Each end of a gearbox's worm shaft needs a cap that carries its taper roller bearing and keeps the oil in. The shaft turns at 1,200 rpm, half sunk in oil, and can push outward with 8.6 kN. The gearbox offers a 110 mm bore and four M8 threads at the corners of a 90 mm square. A shim of about 0.3 mm, chosen at assembly, goes between gearbox and cap to set the bearing's play. Measured from the cap's face on that shim, the bearing (40 × 90 × 25.25 mm) ends 2.75 mm inside, and its outer ring is 20 mm wide. A 40 × 62 × 8 mm shaft seal must fit too. A pulley or wheel turns 25 mm outside the same face. The yearly need is 80.

Bearing and housing bore must share one axis, so I turn spigot, bearing seat and ring groove in one chucking. Cast iron cuts cleanly and is stiff enough here.

The spigot is 109.96 mm across and 25 mm long, and takes the bearing's whole outer ring in an 89.98 mm seat with a light press fit. A shoulder behind the ring takes the outward push, which comes to 8.6 / 4 = 2.2 kN for each M8 screw.

Since the shim's thickness varies, a seal on the flange face would be unreliable. An O-ring in a 4 mm groove round the spigot seals at any shim. The flange is 146 mm across and 12 mm thick, enough to sink the 8 mm shaft seal flush in its outer side. That leaves 13 mm to the turning parts.

The model, in CadQuery:

```python
"""Worm bearing cap."""

import cadquery as cq


def corners(x, y):
    return [(-x, -y), (x, -y), (x, y), (-x, y)]


GEARBOX_X = 150
CAP_D = 110
CAP_FLANGE = 146
CAP_RING_Z = -7
CAP_GROOVE = 2.4
WORM_BEARING_X = 122
CAP_SCREWS = corners(45, 45)
FIT = 0.02


def turned(profile):
    """A profile (r, z) revolved about z."""
    return cq.Workplane("XZ").polyline(profile).close().revolve(360, (0, 0, 0), (0, 1, 0))


seat, r = WORM_BEARING_X + 25.25 - GEARBOX_X, 45 - FIT / 2
spigot, groove, flange = (CAP_D - 0.04) / 2, CAP_D / 2 - CAP_GROOVE, CAP_FLANGE / 2
edge = 1

# its groove takes an O-ring 104.5 x 3
body = turned([
    (0, -25), (spigot - edge, -25), (spigot, -25 + edge),
    (spigot, CAP_RING_Z - 2), (groove, CAP_RING_Z - 2), (groove, CAP_RING_Z + 2), (spigot, CAP_RING_Z + 2),
    (spigot, 0), (flange, 0), (flange, 12 - edge), (flange - edge, 12), (0, 12),
])

# 30308, seal
bearing_seat = turned([
    (0, -25), (r + 1, -25), (r, -24), (r, seat), (38, seat), (38, 0),
    (26, 0), (26, 4), (31, 4), (31, 11.5), (31.5, 12), (0, 12),
])

screw_holes = cq.Workplane("XY").pushPoints(CAP_SCREWS).circle(9 / 2).extrude(12)

result = body.cut(bearing_seat).cut(screw_holes)
```
